A drawer's bowed plastic front stands off from the flat metal bin behind it. Two spacers, one above the other, must join them and back up the thin skin where people push the drawer shut.
- Bin: a flat plate with 5 mm holes at 100 to each side of the middle, for 4.2 mm thread-forming screws, 16 long, from inside. The plate is 1.5 thick.
- Skin: ABS, its inside an upright cylinder of R497, 63 ahead of the plate at the middle. The spacer stays with the skin for good.
- Load: 200 N pushed on the skin's middle, all on one spacer.
- Width available: 360 mm.
- The front is taken off only for repair. 500 spacers a year are needed.

The shape is flat with one curved edge, so it is routed from 12 mm ABS sheet, with no mould to pay for. ABS also bonds to the ABS skin.

The front edge follows the skin's R497 over 300 mm. At the back an arch 140 wide is cut out, which leaves two feet. The part then bears on the plate only with its feet and doesn't rock on an uneven middle.

Over the arch 19 mm of depth remains at the middle. A push of 200 N there bends it with 200 × 140 / 4 = 7,000 N mm, or 7,000 / (12 × 19² / 6) = 9.7 MPa, about a quarter of what ABS stands.

Each foot has a 3.4 mm pilot hole, 18 deep. The screws form their own thread, which is enough for a joint that is seldom undone.

The part in CadQuery (millimetres):

```python
"""Front rib. It is drawn back to front: the bin's plate lies at y = 202 and the skin beyond it, toward +y. To be fitted, the part is turned half round about z."""

import math

import cadquery as cq

SIDES = (1, -1)  # the robot's left (+x), then its right
PILOT = {2.9: 2.3, 4.2: 3.4}  # for thread-forming screws in ABS
HALF_D, BOW_R = 268, 500
BOW_Y = BOW_R - HALF_D
RIB_X = 150
RIB_T = 12
RIB_SCREW_X = 100
RIB_ARCH = 70
FRONT_WALL = 3
BIN_FRONT = -202


def drilled(d, depth):
    """A blind hole down from z = 0, with the drill's point."""
    return (
        cq.Workplane("XZ")
        .polyline([(0, 0), (0, -depth - 0.3 * d), (d / 2, -depth), (d / 2, 0)])
        .close()
        .revolve(360, (0, 0), (0, 1))
    )


BOSS_PILOT = 18


def rib_outline(foot, wall):
    """A bridge from a flat plate, at y = foot, to the inside of a bowed panel."""
    arch_top = HALF_D - 22
    arch_r = 10
    bow_end = math.sqrt((BOW_R - wall) ** 2 - RIB_X**2) - BOW_Y
    return (
        cq.Workplane("XY")
        .moveTo(-RIB_ARCH, foot)
        .lineTo(-RIB_ARCH, arch_top - arch_r)
        .tangentArcPoint((-RIB_ARCH + arch_r, arch_top), relative=False)
        .lineTo(RIB_ARCH - arch_r, arch_top)
        .tangentArcPoint((RIB_ARCH, arch_top - arch_r), relative=False)
        .lineTo(RIB_ARCH, foot)
        .lineTo(RIB_X, foot)
        .lineTo(RIB_X, bow_end)
        .threePointArc((0, HALF_D - wall), (-RIB_X, bow_end))
        .lineTo(-RIB_X, foot)
        .close()
    )


FRONT_RIB = (-BIN_FRONT, FRONT_WALL)

sizes = FRONT_RIB
hole = drilled(PILOT[4.2], BOSS_PILOT).rotate((0, 0, 0), (1, 0, 0), 90)

rib = rib_outline(*sizes).extrude(RIB_T)
for s in SIDES:
    rib = rib.cut(hole.translate((s * RIB_SCREW_X, sizes[0], RIB_T / 2)))

result = rib
```
